Customers bolt their own computer to the roof of a small teaching robot. This is that roof. Positions are from its centre, x sideways and y rearward, in mm.

- Four posts below, threaded M3, on an 81.4 square.
- Computer: 58 x 49 pattern, M2.5, on standoffs whose studs are 6 long and point down.
- Other small boards and sensors come with M2, M2.5 or M3 screws.
- 5 mm leads come up beside the rear posts, at (±36, 36).
- A turret 68.6 across spins below, its axis at (0, 8). Its top is 4.5 below this part's underside, and nothing may touch it.
- Payload 0.2 kg, so 2 N.
- At most 130 across. Used indoors and handled by pupils. 300 are needed a year.

The turret sets the thickness. A 6 mm stud through a 2 mm plate reaches 4 mm below it and clears the turret by 0.5 mm; through 1.5 mm it would touch. The load hardly matters: 2 N in the middle of an 81.4 mm span stresses a strip 80 mm wide by less than 1 N/mm².

I laser-cut a 125 mm disc from 2 mm aluminium 5052-H32. It needs no tool, and its holes can change with the boards that customers use. A laser leaves sharp edges and a burr, which can cut a pupil's fingers or chafe the leads. So I order the disc with its rim and all holes deburred on both faces and the edges broken by about 0.2 mm. The program keeps the edges square, because the laser needs only the plain outline.

The posts get 3.4 mm holes. The computer's four are 2.7 mm, with the 58 mm side running front to rear. Further pairs of 2.2 and 2.7 mm and two single holes of 3.2 mm take other boards. The lead holes are 6 mm and leave about 2 mm of metal to the post holes.

CAD program (FreeCAD, mm):

```python
"""Top plate."""

import FreeCAD as App
import Part
from FreeCAD import Vector

PLATE_D, PLATE_T = 125, 2
POST_XY = 40.7
M3_HOLE = 3.4
CABLE_HOLE = 6
TOP_CABLE_HOLE = (36, 36)
PI_X, PI_Y, PI_L = 24.5, 15.5, 58  # Raspberry Pi holes, 58 x 49
TOP_PAIRS = [(PI_X, PI_Y, 2.7), (PI_X, PI_Y - PI_L, 2.7), (PI_X, 27, 2.7), (5.7, 37.5, 2.2), (5.7, -9, 2.2), (9, -53, 2.2)]
TOP_SINGLES = [(-10, -23.5, 3.2), (18, -23.5, 3.2)]


def pair(x, y):
    return [(x, y), (-x, y)]


def hole(x, y, d):
    return Part.makeCylinder(d / 2, PLATE_T + 2, Vector(x, y, -1))


POSTS = [(POST_XY, POST_XY), (POST_XY, -POST_XY), (-POST_XY, -POST_XY), (-POST_XY, POST_XY)]

holes = [hole(x, y, M3_HOLE) for x, y in POSTS]
holes += [hole(x, y, CABLE_HOLE) for x, y in pair(*TOP_CABLE_HOLE)]
for x, y, d in TOP_PAIRS:
    holes += [hole(px, py, d) for px, py in pair(x, y)]
for x, y, d in TOP_SINGLES:
    holes.append(hole(x, y, d))

plate = Part.makeCylinder(PLATE_D / 2, PLATE_T)
plate = plate.cut(holes)  # after cutting, rim and holes are deburred on both faces, edges broken by about 0.2

result = plate
Part.show(result)
```
